- Job: take the pull of a test tether, and a 2 kg payload, from one eye bolt to four posts under a hexacopter.
- Datum: the eye bolt's axis, x and y in mm.
- Eye bolt: M6, at the centre, from below.
- Posts: M4 threads at (±38, ±66), above a thin battery tray that lies on this part's upper face.
- Two battery straps run under the tray, at x from −10 to 10 and y from 14.5 to 61.5 on each side. They must stay free to be threaded.
- Load: 2 kN straight down when the tether snatches.
- Used outdoors; five a year.

A 2 kN snatch puts 500 N on each post, so this is four cantilevers from a small hub. The straps leave no room for a full plate.

Each arm is 13 mm wide and runs about 56 mm from the hub's edge to its post. In 9.53 mm plate its section modulus is 13 × 9.53² / 6 = 197 mm³, and the stress 500 × 56 / 197 = 142 MPa. In 6 mm plate it would be 359 MPa, beyond the yield of 6061-T6.

The hub is 30 × 26 mm. Its edge stops 1.5 mm short of the straps, and the arms splay outward to pass them by about 3 mm. Corners near the hub have a 3 mm radius, since the bending is greatest there.

The shape is flat, so it is laser cut. The 6.6 mm hole for the eye bolt and the 4.5 mm holes for the post screws are narrower than the plate is thick, and are drilled.

The model, in CadQuery:

```python
"""Tether spider."""

from math import atan2, copysign, degrees, hypot
import cadquery as cq

CLEAR = {3: 3.4, 4: 4.5, 5: 5.5, 6: 6.6}
TRAY_POSTS = [(x, y) for x in (-38, 38) for y in (-66, 66)]
SPIDER_T = 9.53
SPIDER_ARM = 13
SPIDER_HUB = (30, 26)


def pierce(body, d, points):
    holes = cq.Workplane("XY").pushPoints(points).circle(d / 2).extrude(SPIDER_T)
    return body.cut(holes)


w, h = SPIDER_HUB
spider = cq.Workplane("XY").rect(w, h).extrude(SPIDER_T)
for x, y in TRAY_POSTS:
    root = copysign(w / 2, x)
    arm = (
        cq.Workplane("XY")
        .center((root + x) / 2, y / 2)
        .slot2D(hypot(x - root, y) + SPIDER_ARM, SPIDER_ARM, degrees(atan2(y, x - root)))
        .extrude(SPIDER_T)
    )
    spider = spider.union(arm)

spider = (
    spider.edges("|Z")
    .filter(lambda e: hypot(e.Center().x, e.Center().y) < w)
    .fillet(3)
)
spider = pierce(spider, CLEAR[4], TRAY_POSTS)
spider = pierce(spider, CLEAR[6], [(0, 0)])

result = spider
```
